Phones must not slip or get scratched in our car's clamp. This part lines each jaw, two per clamp, 600 a year.

Each jaw offers a flat face, 15.9 mm from front to back and 31 mm high. With a phone gripped, 1.2 mm remain between this face and the phone's edge. Phones are about 8 mm thick, more in a case, with rounded edges, and weigh up to 220 g. The clamp squeezes with roughly 100 N.

The phone mainly tries to slide down: when the car is set down hard, it pulls with about 6.5 N. Expect sweaty hands and daily use, indoors.

Friction is the whole job, so the pad is natural rubber, bonded to the jaw. Cut from 1.5 mm sheet, it is squeezed by 0.3 mm in the 1.2 mm gap, which lets it follow a rounded edge. Even at a friction of 0.5, two pads under 100 N hold 100 N, far more than the phone's 6.5.

The pad measures 14.5 x 28 mm, nearly the whole face, so a phone in a thick case still lies fully on rubber.

Nine grooves, 1 mm wide and 0.3 deep, leave ten ribs. They run from front to back, across the way the phone would slide. They stop 1 mm short of the edges, so the border stays whole and doesn't peel. A laser engraves the grooves and cuts the outline in one run, without a mould or a cutting die. The corners are rounded to 0.8 mm.

CAD program (build123d, mm):

```python
"""Jaw pad."""

from build123d import *

UNDER = (Align.CENTER, Align.CENTER, Align.MAX)
RUBBER_T, ENGRAVED = 1.5, 0.3  # thickness of the sheet, depth of the grooves
PAD_L = 14.5
PAD_H = 28
PAD_RIBS = 10
PAD_GROOVE_W = 1
PAD_PITCH = PAD_H / PAD_RIBS

with BuildPart() as pad:
    with BuildSketch():
        RectangleRounded(PAD_L, PAD_H, 0.8)
    extrude(amount=RUBBER_T)
    with Locations((0, 0, RUBBER_T)), GridLocations(0, PAD_PITCH, 1, PAD_RIBS - 1):  # the ribs stand between engraved grooves
        Box(PAD_L - 2 * PAD_GROOVE_W, PAD_GROOVE_W, ENGRAVED, align=UNDER, mode=Mode.SUBTRACT)

result = pad.part
```
